Both pallet conveyors stand on pairs of legs, twelve in a line, so we need 360 a year. One leg should serve everywhere.

From the floor: a foot plate 10 mm thick, then your leg, then a head plate 10 mm thick whose top is at 672 mm and carries the conveyor's side rail. Both plates are 180 × 70 mm, the long side along the conveyor, with bolts 68 mm either side of the middle. A cross tie, 60 mm square, is welded to the leg's inner side, centred 480 mm above the floor.

The worst case is a full 2,000 kg pallet above one pair: 10 kN straight down on each leg. When the stack brakes, each leg also takes 0.35 kN along the conveyor at its head. Corrosive dust, and now and then a wet floor.

Between the plates there are 652 mm, and that is the whole part: one sawn length of 60 × 60 × 4 mm square tube in S235, with square ends. At 360 a year a plain length that can be cut in bundles is worth more than a lighter, shaped leg.

The 60 mm side leaves 5 mm of each 70 mm plate for the fillet weld, and 38 mm from the tube to each bolt's axis for a spanner. It also matches the cross tie.

Down load gives 10,000 N / 855 mm² = 12 MPa. Braking bends the leg at its foot with 0.35 kN × 652 mm = 228 Nm, or 16 MPa. The sum of 28 MPa is low. The plates close both ends of the tube, so wet dust stays out, and it is painted after welding.

CAD program (CadQuery, mm):

```python
"""Pallet line leg; z = 0 is the top of the foot plate, 10 mm above the floor."""

import math
import cadquery as cq

TUBE_60 = {"w": 60, "h": 60, "wall": 4, "r": 8}
CHANNEL_100 = {"w": 100, "h": 50, "wall": 6}
CHAIN_10B = {"pitch": 15.875, "high": 14.7}  # ISO 606
PALLET_SPROCKET = {"chain": CHAIN_10B, "teeth": 24}


def pitch_radius(sprocket):
    return sprocket["chain"]["pitch"] / 2 / math.sin(math.pi / sprocket["teeth"])


LEG_PLATE = (180, 70, 10)
LINE_Z = 790
PALLET_AXIS_Z = LINE_Z - CHAIN_10B["high"] / 2 - pitch_radius(PALLET_SPROCKET)
STAND_H = PALLET_AXIS_Z - CHANNEL_100["w"] / 2


def bar(w, h, r, length):
    """A length of solid stock with rounded corners, up from z = 0."""
    return cq.Workplane("XY").rect(w, h).extrude(length).edges("|Z").fillet(r)


def stand_leg(height):
    """A leg between two plates, under a rail at that height."""
    top = height - 2 * LEG_PLATE[2]
    w, h, wall, r = TUBE_60["w"], TUBE_60["h"], TUBE_60["wall"], TUBE_60["r"]
    return bar(w, h, r, top).cut(bar(w - 2 * wall, h - 2 * wall, r - wall, top))


result = stand_leg(STAND_H)
```
